- Separates a pen tray from a small lidded bay inside a portable desk.
- Datum: the top of the shelf on which it stands.
- Ends: a rail and the box's front wall, 46 mm apart. Each has an upright housing, 3 mm deep and 6.2 mm wide, open at the top.
- Above: the box's rim slopes up at 7 degrees towards the front wall. Over the rail's face, 23 mm back from the middle of the bay, it is 42.8 mm above the shelf. The shut lid lies 0.6 mm above the rim and must not touch the divider.
- Load: only the push of a tray or a finger.
- It is seen whenever the desk is open, beside mahogany.
- 120 a year.

With only a finger's push to resist, a 6 mm mahogany board is ample, and it matches the wood beside it. It fits the 6.2 mm housings with 0.1 mm on each side for glue.

The length is 51.5 mm. The housings are 52 mm apart at their bottoms, so the board drops in from above without jamming and is still held about 2.75 mm deep at each end.

Its top is cut at the rim's 7 degrees and 1 mm below it. A square top would either hit the lid at the low end or leave a growing gap at the high end. With the 0.6 mm above the rim, the shut lid clears it by 1.6 mm all along. The outline is routed from one face, slope included, so no separate angled cut is needed.

The part in OpenSCAD (millimetres):

```openscad
// Short divider.

$fn = 96;

DEPTH = 250;
HEIGHT = 133;
SLOPE = 7;  // the split between base and lid
GAP = 0.6;
STAND_OFF = 0.3;  // the hinge axis lies this far behind the back faces, which then never bind
WALL = 12;
PANEL = 9;
FOOT = 0.5;  // the felt stands proud of the brass
PLAY = 0.5;
IN_X = DEPTH / 2 - WALL;
BRASS = 1.5;
FLOOR = FOOT + BRASS + PANEL;
BAY = 46;
THIN = 6;
HOUSING = 3;
BAY_X = IN_X - BAY / 2;
SHELF_W = BAY + 2 * HOUSING - PLAY;
BEARER_H = 30;
SHELF_Z = FLOOR + BEARER_H;
BAY_Z = SHELF_Z + THIN;

// The height of the base's sloping rim at x, lowered square to the slope by drop.
function rim(x, drop = 0) =
    let (rise = (x + DEPTH / 2 + STAND_OFF) * tan(SLOPE))
    HEIGHT / 2 + rise - (GAP / 2 + drop) / cos(SLOPE);

x0 = BAY_X - SHELF_W / 2;
x1 = BAY_X + SHELF_W / 2;
z = BAY_Z;
drop = 1;

rotate([90, 0, 0])
    linear_extrude(THIN, center = true)
        polygon([[x0, 0], [x1, 0], [x1, rim(x1, drop) - z], [x0, rim(x0, drop) - z]]);
```
